This rod joins the ejector piston of an O-ring gripper to the star that carries its blades, and pushes with up to 1,270 N over 10 mm, five million times. The piston has a blind M6 × 0.75 thread 11.2 mm deep; from the piston's face it is 92.5 mm to the floor of the star's seat, a slot 8.05 mm wide and 2 mm deep that must hold the rod from turning, with an M5 countersunk screw from the front. On the way the rod slides in two O-rings for a 10 mm rod and a 10 mm plain bush, which are pushed on over the star end at assembly and must not be cut. 150 are needed a year.

Two seals and a bush run on this piece, so I begin with hardened 10 mm shafting, turn its ends, and grind and polish the shank to 9.96 mm.

The piston end is an M6 × 0.75 stud, 10 mm long, with a relief behind it so that the shoulder seats on the piston. The push goes through that shoulder: 1,270 N on about 50 mm² is 25 MPa, and the stud only has to hold.

The star end needs two flats, 8 mm across, and their edges would cut a seal. I put them on a neck of 9 mm, which the O-rings pass loosely, and follow it with a 15° ramp that opens them gently to the full shank. The end is tapped M5, 9 mm deep, for the star's screw.

The model, in build123d:

```python
"""Ejector rod."""

import math
from build123d import *

EDGE, LEAD_IN = 0.3, 0.5
TAP_DRILL = {4: 3.3, 5: 4.2, 8: 6.8}
DRILL_POINT = 140
TOP = (Align.CENTER, Align.CENTER, Align.MAX)
HOUSING_L = 67
FLOOR_Z = 4.5
RING_L = 23
HEAD_L = 26.5
RING_Z = HOUSING_L
HEAD_Z = RING_Z + RING_L
FACE_Z = HEAD_Z + HEAD_L
PISTON_L = 12.5
ROD_D = 10
ROD_PLAY = 0.04
ROD_M = 6
ROD_RELIEF_D = 4.9
ROD_RELIEF_W = 1.5
ROD_FLATS = 8
ROD_FLATS_L = 3
ROD_NECK_D, ROD_NECK_L, ROD_RAMP = 9, 3.5, 1.8  # the flats lie on a neck that the rod seals pass clear of, and a 15 degree ramp then opens the seals
ROD_STUD = 10
EJECTOR_BOSS_L = 2.5
EJECTOR_L = EJECTOR_BOSS_L + PISTON_L
JAW_TOP = 0.5
ARM_T = 7
STAR_SEAT = 2
STAR_M = 5
FINGER_Z = FACE_Z + JAW_TOP
ROD_Z = FLOOR_Z + EJECTOR_L
ROD_L = FINGER_Z - ARM_T + STAR_SEAT - ROD_Z
ROD_TAPPED, ROD_DRILLED = 9, 11.5


def point_length(d):
    return d / 2 / math.tan(math.radians(DRILL_POINT / 2))


def broken(contour):
    """A turned contour (diameter, height, chamfer) with its chamfers worked in; a chamfer is one size or (across, along)."""
    out = []
    for k, (d, z, *size) in enumerate(contour):
        if not size:
            out.append((d, z))
            continue
        across, along = size[0] if isinstance(size[0], tuple) else size * 2
        for d2, z2, *_ in (contour[k - 1], contour[(k + 1) % len(contour)]):
            out.append((d, z + math.copysign(along, z2 - z)) if d2 == d else (d + math.copysign(2 * across, d2 - d), z))
    return out


def half_section(contour):
    with BuildSketch(Plane.XZ) as sketch:
        with BuildLine():
            Polyline(*[(d / 2, z) for d, z in broken(contour)], close=True)
        make_face()
    return sketch.sketch


def drilled(*steps):
    """A blind hole that goes down from z = 0: steps of (diameter, depth), the last with the drill's point."""
    contour, top = [(0, 0)], 0
    for d, depth in steps:
        contour += [(d, -top), (d, -depth)]
        top = depth
    with BuildPart() as hole:
        revolve(half_section(contour + [(0, -top - point_length(d))]), Axis.Z)
    return hole.part


def rod_contour():
    d = ROD_D - ROD_PLAY
    return [(0, -ROD_STUD), (ROD_M, -ROD_STUD, LEAD_IN), (ROD_M, -ROD_RELIEF_W), (ROD_RELIEF_D, -ROD_RELIEF_W), (ROD_RELIEF_D, 0), (d, 0),
            (d, ROD_L - ROD_NECK_L - ROD_RAMP), (ROD_NECK_D, ROD_L - ROD_NECK_L), (ROD_NECK_D, ROD_L, EDGE), (0, ROD_L)]


with BuildPart() as rod:
    revolve(half_section(rod_contour()), Axis.Z)
    with Locations((0, 0, ROD_L)):
        add(drilled((STAR_M, ROD_TAPPED), (TAP_DRILL[STAR_M], ROD_DRILLED)), mode=Mode.SUBTRACT)
        with PolarLocations((ROD_FLATS + ROD_D) / 2, 2):
            Box(ROD_D, ROD_D, ROD_FLATS_L, align=TOP, mode=Mode.SUBTRACT)

result = rod.part
```
